- Ends the travel of a prosthetic knee and keeps its two side plates at the right distance.
- Datum: the pin's middle, on its axis.
- Side plates: inner faces at ±29 mm. Each has a 10 mm round seat, 9.5 mm deep, with an M5 clearance hole through its floor.
- Plates must neither press on the knee bearings beside them nor walk outward off them.
- Two elastic sleeves, bore 11.6 mm and 10 mm long, lie against the plates' inner faces.
- The pin passes through a 16 mm wide curved slot in the knee block. The slot's walls reach 17.5 mm to each side of the middle, and its end meets the pin once the sleeves are squeezed by 0.5 mm.
- Load: 4.2 kN across the pin at every toe-off, shared by the sleeves and, once they have given 0.5 mm, by the slot's end.
- Indoor air, some sweat. Ten needed a year.

If the sleeves bear all of the toe-off load, each presses with 2.1 kN, centred 24 mm from the middle. The seat carries it about 10 mm further out, so the body bends with some 21 Nm. A 12 mm diameter sees 21,000 / 170 = about 124 MPa, which tempered 42CrMo4 takes easily. Once the sleeves are squeezed by 0.5 mm, the pin also meets the slot's end. If that took the whole load, spread over its 35 mm, the body would bend with 2.1 kN x 25 mm = 52.5 Nm and see 52,500 / 170 = about 309 MPa, still well under half of the steel's yield strength. The body also stretches the 11.6 mm sleeves, so they stay put.

The pin is turned from bar and blackened. Its ends are 9.98 mm, a sliding fit in the seats, and it is 77 mm long overall. That equals the distance between the seats' floors, so the end faces set the plates' spacing. The shoulders stop 0.5 mm short of the plates; if they touched too, two pairs of faces would compete for the same distance.

An M5 thread, 12 mm deep, in each end lets a screw draw the plate onto the pin. Small chamfers lead it into seats and sleeves.

CAD program (CadQuery, mm):

```python
"""Stop pin."""

import cadquery as cq

PITCH = {2.5: 0.45, 3: 0.5, 4: 0.7, 5: 0.8, 6: 1, 8: 1.25, 10: 1.5}
LEAD_IN = 0.4
SLIP = 0.02  # off a pin or peg that is pushed into a reamed hole
STOP_D, STOP_END_D, STOP_END_L, STOP_SEAT, STOP_SCREW, STOP_TAP = 12, 10, 10, 9.5, 5, 12  # the stop pin runs from plate to plate, and a screw in each end ties them
PLATE_X = 29


def tap_drill(d):
    return round(d - PITCH[d], 2 if d < 3 else 1)


def tap_reserve(d):
    return round(3 * PITCH[d], 1)


def tapped(body, face, d, depth):
    """A blind metric thread from the face down, drilled three pitches deeper."""
    return body.faces(face).workplane().cboreHole(tap_drill(d), d, depth, depth + tap_reserve(d))


def chamfered_round(d, end):
    """A cylinder of diameter d from -end to end, with a lead-in at both rims."""
    return cq.Workplane("XY").circle(d / 2).extrude(end, both=True).faces("|Z").edges().chamfer(LEAD_IN)


STOP_TIP, STOP_FIT = PLATE_X + STOP_SEAT, STOP_END_D - SLIP
STOP_SHOULDER = STOP_TIP - STOP_END_L

pin = chamfered_round(STOP_D, STOP_SHOULDER).union(chamfered_round(STOP_FIT, STOP_TIP))
for face in (">Z", "<Z"):
    pin = tapped(pin, face, STOP_SCREW, STOP_TAP)

result = pin
```
